The nose cone of a hand pipette carries the disposable tip and seals the piston. Sizes in mm, heights from its lower end. Tip seat: 4.75 across the end, widening 0.07 per mm for 10; jabbing tips on gives 50 N. The 3.2 piston comes down to 53.5; keep the air below it small. Its 3 x 1.5 O-ring lies at 72, squeezed 10 to 20%, under a 7.5 support. A spring bush, 8 across, hangs on the cone's rim at 104.5. The base's M14 x 1 thread starts at 97.5, above a 1.5 handle shelf to be clamped. An ejector sleeve slides 7 down around the cone, bore 5.8 at its end, 7 at 67, then flaring to 12.5; its collar stops upward at 94. The handle ends at 83.5, and an ordinary spanner must free the cone. Sample vapour, ethanol, 121 °C autoclave. 100,000 a year, at low cost.

Turned from bar, an 18 mm flange over such a slim nose would leave mostly chips. Low cost decides for injection moulding, in PVDF, which bears the autoclave and ethanol.

Both sealing faces are free of seams: the cavity forms the tip seat, a polished pin the gland. The gland is 5.85 mm across, which leaves 1.325 mm for the 1.5 mm cord, a squeeze of 12%. Above it the bore widens from 7.7 to 8.3 mm for support, springs and bush.

The air way is only 2.2 mm wide at 30 mm up and opens to 3.5 mm at 52.5 mm, just below the piston's lowest place, so little air is added. At the lower end, 7.8 mm² of face remain inside a 0.3 mm rounded edge. There 50 N make 6.4 MPa.

The flange is 2 mm thick. It clamps the shelf against the base, and its underside stops the sleeve's collar. Below it an 11 mm hexagon stands nearly 8 mm out of the handle once the sleeve is off, enough for an open spanner.

The model, in CadQuery:

```python
"""Tip cone."""

from math import cos, radians, tan
import cadquery as cq

DRAFT = 0.55
SLOPE = tan(radians(DRAFT))
FOOT_Z = 83.5
SHELF_Z = 96  # underside of the handle's inner shelf, which is clamped between cone and base
CONE_D, CONE_TAPER, CONE_L = 4.75, 0.07, 10
NECK_Z, NECK_R, CYLINDER_Z = 30, 1.1, 52.5  # the air way is narrow as far as the piston's lowest place
GLAND_Z = 72
GLAND_D = 5.85
GLAND_L = 2.2
FLANGE_Z, FLANGE_R, HEXAGON_AF, CONE_TOP_Z, CONE_THREAD = 94, 9, 11, 104.5, 14  # spanner size 11, M14 x 1
FLARE_Z = (66.8, 73.3)


def level(z):
    return cq.Workplane("XY", origin=(0, 0, z))


def revolved(*profile):
    """A body of revolution about Z from its corners: (radius, z)."""
    return cq.Workplane("XZ").polyline(profile).close().revolve(360, (0, 0, 0), (0, 1, 0))


def cone_room():
    """Air way, cylinder, gland and the room for the springs."""
    step = GLAND_Z + GLAND_L
    return revolved((0, NECK_Z), (NECK_R, NECK_Z), (1.32, CYLINDER_Z - 1), (1.75, CYLINDER_Z), (1.94, GLAND_Z), (GLAND_D / 2, GLAND_Z),
                    (GLAND_D / 2, step - 0.4), (GLAND_D / 2 + 0.2, step), (3.85, step), (4.15, CONE_TOP_Z), (0, CONE_TOP_Z))


def over_corners(z):
    """The drafted hexagon's diameter over its corners at height z."""
    return (HEXAGON_AF + 2 * (z - FOOT_Z - 2) * SLOPE) / cos(radians(30))


seat = (CONE_D + CONE_TAPER * CONE_L) / 2
cone = revolved((1.37, 0), (CONE_D / 2, 0), (seat, CONE_L), (seat + 0.52, FLARE_Z[0] + 1), (5.95, FLARE_Z[1] + 2.4), (6.15, FLANGE_Z),
                (FLANGE_R, FLANGE_Z), (FLANGE_R, SHELF_Z), (CONE_THREAD / 2, SHELF_Z), (CONE_THREAD / 2, CONE_TOP_Z),
                (0, CONE_TOP_Z), (0, NECK_Z), (NECK_R, NECK_Z))
cone = cone.faces("<Z").edges(cq.selectors.RadiusNthSelector(-1)).fillet(0.3)

# hexagon: with the sleeve off, 8 mm of it stand out of the handle for an open spanner
hexagon = (
    level(FLARE_Z[0])
    .polygon(6, over_corners(FLARE_Z[0]))
    .workplane(offset=FLANGE_Z - FLARE_Z[0])
    .polygon(6, over_corners(FLANGE_Z))
    .loft()
)
around = level(FLARE_Z[0]).circle(FLANGE_R).extrude(FLANGE_Z - FLARE_Z[0]).cut(hexagon)

result = cone.cut(around).cut(cone_room())
```
